In the levelling valve of an air-sprung table, a moving part must hold a rubber disk of 7.9 x 1.5 mm up against a raised seat edge, 6 to 6.6 mm in diameter, and give way by up to 2.3 mm when a hollow stem pushes on the rubber's middle. Below the seat edge, which is the datum, it moves in an 11 mm bore that must let supply air pass round it; a closing spring of 7 mm outside diameter and 3.5 N stands between 4 and 13 mm down, and from there a fixed 5 mm blind hole for guidance goes on to 24 mm. The air is dry and oil-free, presses it shut with up to 0.7 x 31 = 22 N, and the yearly need is 450.

What matters is that the rubber lies flat on the seat, or the valve creeps. So the guide is loose on purpose: a 4.8 mm tail in a 5 mm hole has 0.2 mm of play and lets the head tilt until the whole edge touches.

I turn head and tail in one piece from stainless 303, then tumble and passivate it. 

The head is 9.6 mm across. That leaves 0.7 mm all round in the 11 mm bore for the air, and a full shoulder for the 7 mm spring. An 8 mm cup, 1 mm deep, centres the glued rubber, which stands 0.5 mm proud, so only rubber can reach the seat.

The tail is 17 mm long. Shut, 8 mm of it is in the guide; pushed down 2.3 mm, it still ends 0.7 mm above the hole's floor. Its end is chamfered to find the hole.

The part in FreeCAD (millimetres):

```python
"""Poppet, its tail pointing down. z = 0 is the head's shoulder, 4 mm below the seat edge when shut; SEAT_H and POPPET_H are the heights of seat edge and shoulder above the valve body's underside."""

import FreeCAD as App
import Part
from FreeCAD import Vector

EDGE = 0.5
FINE_EDGE = 0.3
GUIDE_D = 5
SEAT_H = 20
POPPET_PLAY = 0.2  # lets the poppet tilt onto its seat
POPPET_H, POPPET_D, POPPET_TAIL, POPPET_CUP, POPPET_SEAL_D, POPPET_SEAL_T = 16, 9.6, 17, 1, 8, 1.5


def half_section(points):
    """A turned piece's outline in radius and height."""
    corners = [Vector(r, 0, z) for r, z in points]
    return Part.Face(Part.makePolygon(corners + corners[:1]))


floor, r, cup, tail = SEAT_H - POPPET_H - POPPET_SEAL_T, POPPET_D / 2, POPPET_SEAL_D / 2, (GUIDE_D - POPPET_PLAY) / 2
poppet = half_section([(0, -POPPET_TAIL), (tail - EDGE, -POPPET_TAIL), (tail, -POPPET_TAIL + EDGE), (tail, 0),
                       (r - FINE_EDGE, 0), (r, FINE_EDGE), (r, floor + POPPET_CUP),
                       (cup, floor + POPPET_CUP), (cup, floor), (0, floor)]).revolve(Vector(0, 0, 0), Vector(0, 0, 1), 360)

result = poppet
Part.show(result)
```
